- Job: carry the middle turning post of an outdoor three-pole disconnector, and pass the hand drive's quarter turn to it.
- Datum: the top face of the upper bearing bush. Two bronze bushes, bore 20 mm, take up the ends of the 50 mm below it.
- On the datum face turns a 6 mm flange, with a 3 mm lever on top. Both have 18.2 mm holes and must be rigid with this part. The flange's hole is countersunk to 26 mm on top, for a weld. Above the lever, 13 mm is free.
- Under the lower bush: 0.5 mm of float, a 3 mm washer and a 5 mm split pin.
- The lower end stands 84 mm below the datum. It enters a DN20 pipe, bore 20.5 mm, cross-bolted through a 10 mm hole 11 mm from the end.
- Loads: 75 N m from the hand, and a line pull of 200 N acting 273 mm above the datum.
- Rain, ice, -60 to +40 °C, 25 years, 10,000 operations.
- 1,500 a year.

The part has to turn freely in two bushes while it holds a tall post upright, so it is a round bar, turned from S355.

Bending is worst in the 18 mm spigot that enters flange and lever. The line's pull bends it with 200 x 273 / 573 = 95 MPa, and the hand twists it with 75,000 / 1,145 = 66 MPa. Together that is about 150 MPa, which S355 bears with room to spare.

The step from spigot to shank seats the flange level with the bush's face. The spigot is 13 mm long: 9 mm for flange and lever, and 4 mm above them for a fillet weld. That weld holds the lever. The flange is welded before it, in its countersink, and the weld is dressed flush so that the lever lies flat.

The shank is 19.92 mm. With 12 µm of zinc on it, 0.056 mm of play is left in the bushes. The split pin's hole lies 55.75 mm below the step, which leaves the washer its 0.5 mm of float. Both cross holes are parallel, so they can be drilled in one setting. A 1 mm chamfer leads the shank into bushes and pipe.

CAD program (build123d, mm):

```python
"""Drive spindle. Its lower end stands on z = 0, and the brief's datum lies at z = 84."""

from build123d import *

WASHER = {6: (6.4, 12, 1.6), 8: (8.4, 16, 1.6), 10: (10.5, 20, 2), 12: (13, 24, 2.5), 20: (21, 37, 3)}  # ISO 7089
SPLIT_PIN = {12: (3.2, 2.8, 20, 3.2), 20: (5, 4.5, 32, 4)}  # ISO 1234, by the pin it secures: hole, shank, length, long leg's lead
WASHER_T = {d: row[2] for d, row in WASHER.items()}
END_PLAY = 0.5
LEAD_IN = 1
Z_RAIL = 35  # from this part's lower end up to the underside of the frame's rails
RAIL_H = 45
Z_FRAME = Z_RAIL + RAIL_H
SPINDLE_D = 20
SPINDLE_FIT = 0.08  # 0.056 is left under the zinc
SLEEVE_H = 44
SLEEVE_PROUD = 1
BUSH_FLANGE_T = 3
STOP_PLATE_T = 6
SPIGOT_D = 18
SPIGOT_PROUD = 4
STUB_HOLE, STUB_HOLE_Z = 10, 11  # the lower end takes a cross bolt and heavy pipe DN20 (EN 10255, 26.9 x 3.2, bore 20.5)
Z_SLEEVE = Z_FRAME + SLEEVE_PROUD
Z_SLEEVE_FOOT = Z_SLEEVE - SLEEVE_H
Z_STOP_PLATE = Z_SLEEVE + BUSH_FLANGE_T
Z_SPINDLE_WASHER = Z_SLEEVE_FOOT - BUSH_FLANGE_T - END_PLAY - WASHER_T[20]
Z_SPINDLE_PIN = Z_SPINDLE_WASHER - SPLIT_PIN[20][1] / 2
LEVER_T = 3
SPIGOT_H = STOP_PLATE_T + LEVER_T + SPIGOT_PROUD
DRIVE_SPINDLE = (Z_STOP_PLATE, SPIGOT_H, [(Z_SPINDLE_PIN, SPLIT_PIN[20][0]), (STUB_HOLE_Z, STUB_HOLE)])
ON_FLOOR = (Align.CENTER, Align.CENTER, Align.MIN)


def spindle(length, spigot, cross_holes):
    """A spindle standing on z = 0, with a spigot of this height on top and cross holes (z, diameter) along x."""
    with BuildPart() as part:
        Cylinder((SPINDLE_D - SPINDLE_FIT) / 2, length, align=ON_FLOOR)
        chamfer(part.edges().sort_by(Axis.Z)[0], LEAD_IN)
        if spigot:
            with Locations((0, 0, length)):
                Cylinder(SPIGOT_D / 2, spigot, align=ON_FLOOR)
        chamfer(part.edges().sort_by(Axis.Z)[-1], LEAD_IN)
        for z, d in cross_holes:
            with Locations((0, 0, z)):
                Cylinder(d / 2, 2 * SPINDLE_D, rotation=(0, 90, 0), mode=Mode.SUBTRACT)
    return part.part


result = spindle(*DRIVE_SPINDLE)
```
